The forearm of a robot rolls on a hollow reducer in the elbow. This part joins them. Distances run forward from the elbow's front ring, 156 mm across.
- Reducer: fixed body 90 mm in diameter, to 3; output 76 mm, to 7, with twelve M4 threads on 57 mm; fast shaft 35 mm, to 8.
- Forearm: flange face at 33; 76 mm spigot, 4 mm long; twelve M5 screws on 98 mm, at 45°, 135°, 225° and 315° and 22.5° to each side; a 5 mm dowel on that circle at 0°.
- A 27 mm cable tube passes through; its 46 mm flange seats at 21.5, with three M3 screws on 37 mm.
- A zero mark with a 4 mm shank at 0°, 9 forward.
- 98 N m peak torque; 81 N m bending at rest.
- 300 a year.

Every interface is round and shares one axis, so I turn the collar from 6061 bar and drill it afterwards. It moves with the forearm, which favours aluminium.

The rear has three steps: a 92 mm recess that clears the fixed body by 1 mm, a 76 mm pilot 3 mm deep on the output, and a 38 mm relief, 1 mm clear of the fast shaft's end. The M4 screws clamp 14.5 mm of metal from inside a 66 mm well, where their heads just fit. They need 98 / 0.0285 = 3.4 kN of friction between them.

The front has a 76 mm pilot for the forearm. Its M5 threads are 13 mm deep, 2.6 diameters, because they are in aluminium. The dowel fixes the angle. The rear rim is 156 mm across to match the elbow's ring, with a 1 mm seam, so the zero mark lies beside its partner. In front of it the collar steps down to 132 mm.

The model, in build123d:

```python
"""Roll collar. Sits on the reducer's output and turns with the forearm; z runs forward from the collar's rear face, 1 mm in front of the elbow's ring."""

import math
from build123d import *

LEAD = 0.5  # lead-in chamfer
EASY_FIT = 0.12  # goes on the bore that the cable tube passes through
THREAD_PITCH = {3: 0.5, 4: 0.7, 5: 0.8, 6: 1, 8: 1.25, 10: 1.5, 12: 1.75}
TAP_DRILL = {3: 2.5, 4: 3.3, 5: 4.2, 6: 5, 8: 6.8, 10: 8.5, 12: 10.2}
CLEAR = {3: 3.4, 4: 4.5, 5: 5.5, 6: 6.6, 8: 9, 10: 11, 12: 13.5}
DOWEL, DOWEL_FIT = (5, 12), 0.02  # comes off the hole that holds a dowel, and goes on the one that slips over it
HOLLOW = dict(flange=115, flange_t=9, pcd=102, body=90, depth=27.5, body_z=17, out=76, out_z=21, out_pcd=57, shaft=35, bore=29, tail=42, tail_z=-33.5, tail_pcd=35.5)
ELBOW_RING_R = 78
MARK_FROM_SEAM = 8
MARK_D, MARK_DEPTH, MARK_SINK = 4, 5, 5
ROLL_SEAT_DEPTH = 14
GUIDE_D = 27
GUIDE_PCD = 37
COLLAR_WELL, COLLAR_FLOOR, COLLAR_RELIEF = 66, 20.5, (38, 2)
COLLAR_GAP, COLLAR_L, COLLAR_RIM, COLLAR_FACE_R = 1, 32, 17, 66
COLLAR_PILOT, COLLAR_PILOT_DEPTH, FOREARM_PCD = 76, 5, 98
FOREARM_BAYS, FOREARM_SCREW_STEP = (45, 135, 225, 315), 22.5  # three screws in each gap between the forearm's four ribs
FOREARM_THREAD_L = 13
DOWN = (Align.CENTER, Align.CENTER, Align.MAX)


def rear(x=0, y=0, z=0):
    """A plane that looks toward +x; its own x and y are y and z."""
    return Plane((x, y, z), x_dir=(0, 1, 0), z_dir=(1, 0, 0))


def top(x=0, y=0, z=0):
    return Plane((x, y, z), x_dir=(1, 0, 0), z_dir=(0, 0, 1))


def under(x=0, y=0, z=0):
    """A plane that looks down; its own x and y are x and -y."""
    return Plane((x, y, z), x_dir=(1, 0, 0), z_dir=(0, 0, -1))


def polar(radius, angle):
    return radius * math.cos(math.radians(angle)), radius * math.sin(math.radians(angle))


def ring(pcd, count, start=0):
    return [polar(pcd / 2, start + 360 * k / count) for k in range(count)]


def spots(plane, points):
    return Locations(*[plane.location * Pos(*point) for point in points])


def revolved(profile, plane=Plane.XY, mode=Mode.ADD, rounds=()):
    """Revolves (radius, height) corners about the plane's normal; rounds are (corner, radius)."""
    with BuildSketch(mode=Mode.PRIVATE) as section:
        with BuildLine():
            Polyline(*profile, close=True)
        make_face()
        for corner, radius in rounds:
            fillet(section.vertices().sort_by_distance((*profile[corner], 0))[0], radius)
    revolve(plane.location * Plane.XZ.location * section.sketch, Axis(plane.origin, plane.z_dir), mode=mode)


def drilled(plane, points, diameter, depth):
    with spots(plane, points):
        Cylinder(diameter / 2, depth, align=DOWN, mode=Mode.SUBTRACT)


def drill_depth(size, depth):
    return depth + 3 * THREAD_PITCH[size]


def tapped(plane, points, size, depth):
    """Blind threads, drilled three pitches deeper."""
    drilled(plane, points, size, depth)
    drilled(plane, points, TAP_DRILL[size], drill_depth(size, depth))


def seat(plane, diameter, depth, lead=LEAD):
    """A bore with a lead-in chamfer."""
    r = diameter / 2
    revolved([(0, 0), (r + lead, 0), (r, -lead), (r, -depth), (0, -depth)], plane, Mode.SUBTRACT)


def dowelled(plane, points, fit):
    """Reamed for half a dowel; fit is -1 where it is pressed in and 1 where it slips."""
    drilled(plane, points, DOWEL[0] + fit * DOWEL_FIT, DOWEL[1] / 2 + 1)


def mark_hole(plane):
    """The countersunk hole of a zero mark."""
    r, sink = MARK_D / 2, MARK_SINK / 2
    revolved([(0, 1), (sink + 1, 1), (r, r - sink), (r, -MARK_DEPTH), (0, -MARK_DEPTH)], plane, Mode.SUBTRACT)


FOREARM_HOLES = [polar(FOREARM_PCD / 2, bay + k * FOREARM_SCREW_STEP) for bay in FOREARM_BAYS for k in (-1, 0, 1)]
COLLAR_BODY_Z, COLLAR_SEAT = HOLLOW["body_z"] - ROLL_SEAT_DEPTH, HOLLOW["out_z"] - ROLL_SEAT_DEPTH - COLLAR_GAP
OUTPUT_HOLES, GUIDE_HOLES, COLLAR_DOWEL = ring(HOLLOW["out_pcd"], 12), ring(GUIDE_PCD, 3), top(FOREARM_PCD / 2, 0, COLLAR_L)
COLLAR_MARK = rear(ELBOW_RING_R, 0, MARK_FROM_SEAM)

with BuildPart() as part:
    revolved([(0, 0), (ELBOW_RING_R - 1, 0), (ELBOW_RING_R, 1), (ELBOW_RING_R, COLLAR_RIM - LEAD), (ELBOW_RING_R - LEAD, COLLAR_RIM), (COLLAR_FACE_R + 3, COLLAR_RIM + 3),
              (COLLAR_FACE_R, COLLAR_L - LEAD), (COLLAR_FACE_R - LEAD, COLLAR_L), (0, COLLAR_L)])
    drilled(under(), [(0, 0)], HOLLOW["body"] + 2, COLLAR_BODY_Z)
    seat(under(z=COLLAR_BODY_Z), HOLLOW["out"], COLLAR_SEAT - COLLAR_BODY_Z)
    drilled(under(z=COLLAR_SEAT), [(0, 0)], *COLLAR_RELIEF)
    seat(top(z=COLLAR_L), COLLAR_PILOT, COLLAR_PILOT_DEPTH)
    drilled(top(z=COLLAR_L), [(0, 0)], COLLAR_WELL, COLLAR_L - COLLAR_FLOOR)
    seat(top(z=COLLAR_FLOOR), GUIDE_D + EASY_FIT, COLLAR_FLOOR)
    drilled(top(z=COLLAR_FLOOR), OUTPUT_HOLES, CLEAR[4], COLLAR_FLOOR)
    tapped(top(z=COLLAR_FLOOR), GUIDE_HOLES, 3, 8)
    tapped(top(z=COLLAR_L), FOREARM_HOLES, 5, FOREARM_THREAD_L)
    dowelled(COLLAR_DOWEL, [(0, 0)], -1)
    mark_hole(COLLAR_MARK)

result = part.part
```
